The hub turns a robot's link and is the inner ring of its crossed roller bearing. From the output face at 0: the link is centred by a 20 mm spigot and held by eight M8 screws on a 42 mm circle, 12 mm deep. A 58 mm seal runs between 1 and 6 mm. Thirty 5 mm rollers, leaning 45 degrees in turn, circle on 62 mm at 11.5 mm; the ring around them is one piece, 63 mm in bore. At 18 mm sits a thin steel cup with a 20 mm bore, a 40 mm boss 3 mm thick and a 2 mm disc on top, held by eight M6 screws on 30 mm and four 3 mm pins on 26 mm. Beyond the boss the cup's floor flexes, 2.6 mm above the seat. Crash torque is 304 N m, and a roller presses with up to 1.2 kN. Grease must not leak out; 5,000 are made yearly.

Rollers need a hard raceway and screws need tough threads. The hub is therefore forged from 100Cr6, turned, drilled and tapped, and only its rim is induction hardened, before grinding.

The outer ring cannot open, so the rollers enter through a notch in the hub's upper flank. The notch is 6 mm wide for 5 mm rollers and ends in a 9 mm eye, which keeps a closing plug from moving outward. An M3 thread in its floor holds the plug. The raceway is ground last, with the plug in place.

The M6 threads go right through the 18 mm body, midway in angle between the M8 holes. The pin holes are 2.98 mm over the last 7 mm and 3.1 mm below, so drill, reamer and pins come in from the output side.

A 19.98 mm pilot centres cup and disc, then narrows to clear the screws' heads. The centre bore stops 2 mm short of the pilot's end, so no grease passes there. The M6 screws go in with threadlocker, which seals their through threads, and the pins are a press fit in their holes.

The model, in CadQuery:

```python
"""Output hub."""

import math
import cadquery as cq

EDGE = 0.3  # broken edges
ROOT = 0.5  # radius in inside corners
FIT = 0.02  # play of a pilot, taken off the shaft
CSK = 0.3  # a hole's mouth is this much wider than the hole
RACE_D = 62  # circle of the rollers
RACE_Z = 11.5  # over the output face
ROLLER_D = 5
VEE = ROLLER_D / math.sqrt(2)  # from the rollers' circle to the apex of each 90 degree groove
RACE_GAP = 0.5  # from the rollers' circle to each ring's land
RELIEF_W, RELIEF_H = 1, 0.4  # grease and grinding groove in the apex, and its depth past it
BOSS_BORE = 20
HUB_H = 18
HUB_FACE_D, HUB_FACE_H = 53.5, 0.5  # raised face
TRACK_D, TRACK_H = 58, 6.5  # the seal runs here
TRACK_LEAD = (0.6, 1)  # lead-in for the seal's lips: radial, axial
HUB_D = RACE_D - 2 * RACE_GAP
HUB_RECESS_D, HUB_RECESS_H = 20, 9  # H7, centres the driven link
HUB_BORE, HUB_BORE_H = 15, 23  # blind, so that no grease passes
HUB_PILOT_D, HUB_PILOT_TOP = BOSS_BORE - FIT, HUB_H + 4  # centres cup and clamp disc
HUB_NOSE_D, HUB_TOP = 17, HUB_BORE_H + 2  # the pilot ends in a cone, which leads them on and clears the screws' heads
OUTPUT_PCD, OUTPUT_HOLES, OUTPUT_THREAD = 42, 8, 8  # size 25 output face: 8 x M8 on 42
OUTPUT_THREAD_H, OUTPUT_DRILL_H = 12, 14.5
CUP_PCD, CUP_SCREWS = 30, 8
CUP_SCREW = (6, 22)  # their tips end 1 short of the output face
PIN_PCD, PINS, PIN_ENTRY_D = 26, 4, 3.1  # drill, reamer and pins go in through these holes
PIN_ANGLE = 67.5  # from a cup screw
PIN_D = 3
PIN_SEAT_H = 7
PIN_SEAT_D = PIN_D - 0.02  # reamed through hub and cup together, once they are screwed tight
NOTCH_W, NOTCH_EYE_D, NOTCH_CORNER = 6, 9, 2.5
NOTCH_R = 24  # to the middle of the eye
PLUG_H = HUB_H - RACE_Z
PLUG_SCREW = (3, 10)  # holds 1.7 times what a roller lifts at the rated tilting moment
PLUG_THREAD_H, PLUG_DRILL_H = 6.5, 8
PITCH = {3: 0.5, 4: 0.7, 5: 0.8, 6: 1, 8: 1.25}


def half_section(*corners):
    """Sketch of a turned shape from (diameter, height) corners."""
    return cq.Workplane("XZ").polyline([(d / 2, z) for d, z in corners]).close()


def rims(body, *corners):
    """The circular edges about the axis at these (diameter, height) corners."""
    circles = [e for e in body.edges().vals() if e.geomType() == "CIRCLE"]
    return body.newObject(
        [e for e in circles
         if any(abs(2 * e.radius() - d) < 1e-4 and abs(e.Center().z - z) < 1e-4 for d, z in corners)])


def underside(z):
    """A face at height z that looks down."""
    return cq.Workplane(cq.Plane(origin=(0, 0, z), xDir=(1, 0, 0), normal=(0, 0, -1)))


def vee(land_d, z, way):
    """Corners of a raceway in a land, from below upward; way is 1 in the outer ring and -1 in the hub."""
    mouth = VEE - RACE_GAP
    neck_d = RACE_D + way * (2 * VEE - RELIEF_W)
    floor_d = RACE_D + way * 2 * (VEE + RELIEF_H)
    low, high = z - RELIEF_W / 2, z + RELIEF_W / 2
    return [(land_d, z - mouth), (neck_d, low), (floor_d, low), (floor_d, high), (neck_d, high), (land_d, z + mouth)]


def notch_block():
    """The loading notch, as a solid on z = 0 that reaches past the hub's rim."""
    eye = cq.Workplane(origin=(NOTCH_R, 0, 0)).circle(NOTCH_EYE_D / 2).extrude(PLUG_H)
    slot = cq.Workplane(origin=(NOTCH_R, 0, 0)).box(NOTCH_EYE_D, NOTCH_W, PLUG_H, centered=(False, True, False))
    return (
        eye.union(slot)
        .edges("|Z and (not >X)").fillet(NOTCH_CORNER)
        .faces("<Z").edges().fillet(ROOT)
    )


hub = half_section(
    (HUB_RECESS_D, 0), (HUB_FACE_D, 0), (HUB_FACE_D + 2 * HUB_FACE_H, HUB_FACE_H), (TRACK_D - 2 * TRACK_LEAD[0], HUB_FACE_H),
    (TRACK_D, HUB_FACE_H + TRACK_LEAD[1]), (TRACK_D, TRACK_H), (HUB_D, TRACK_H), *vee(HUB_D, RACE_Z, -1), (HUB_D, HUB_H),
    (HUB_PILOT_D, HUB_H), (HUB_PILOT_D, HUB_PILOT_TOP), (HUB_NOSE_D, HUB_TOP), (0, HUB_TOP),
    (0, HUB_BORE_H), (HUB_BORE, HUB_BORE_H), (HUB_BORE, HUB_RECESS_H), (HUB_RECESS_D, HUB_RECESS_H),
).revolve(360, (0, 0), (0, 1))
hub = rims(hub, (HUB_RECESS_D, 0), (HUB_BORE, HUB_RECESS_H), (HUB_D, TRACK_H), (HUB_D, HUB_H)).chamfer(EDGE)
hub = rims(hub, (TRACK_D, TRACK_H), (HUB_PILOT_D, HUB_H), (HUB_RECESS_D, HUB_RECESS_H)).fillet(ROOT)
hub = (
    hub.copyWorkplane(underside(0))
    .polarArray(OUTPUT_PCD / 2, 180 / OUTPUT_HOLES, 360, OUTPUT_HOLES)
    .cskHole(OUTPUT_THREAD, OUTPUT_THREAD + CSK, 90, OUTPUT_THREAD_H)
    .polarArray(OUTPUT_PCD / 2, 180 / OUTPUT_HOLES, 360, OUTPUT_HOLES)
    .hole(OUTPUT_THREAD - PITCH[OUTPUT_THREAD], OUTPUT_DRILL_H)
    .polarArray(CUP_PCD / 2, 0, 360, CUP_SCREWS)
    .cskHole(CUP_SCREW[0], CUP_SCREW[0] + CSK, 90, HUB_H / 2)
    .polarArray(PIN_PCD / 2, -PIN_ANGLE, 360, PINS)
    .hole(PIN_ENTRY_D, HUB_H - PIN_SEAT_H)
)
hub = (
    hub.copyWorkplane(cq.Workplane(origin=(0, 0, HUB_H)))
    .polarArray(CUP_PCD / 2, 0, 360, CUP_SCREWS)
    .cskHole(CUP_SCREW[0], CUP_SCREW[0] + CSK, 90, HUB_H / 2)
    .polarArray(PIN_PCD / 2, PIN_ANGLE, 360, PINS)
    .hole(PIN_SEAT_D, PIN_SEAT_H)
)
hub = hub.cut(notch_block().translate((0, 0, RACE_Z)))
hub = (
    hub.copyWorkplane(cq.Workplane(origin=(0, 0, RACE_Z)))
    .pushPoints([(NOTCH_R, 0)])
    .cskHole(PLUG_SCREW[0], PLUG_SCREW[0] + CSK, 90, PLUG_THREAD_H)
    .pushPoints([(NOTCH_R, 0)])
    .hole(PLUG_SCREW[0] - PITCH[PLUG_SCREW[0]], PLUG_DRILL_H)
)

result = hub
```
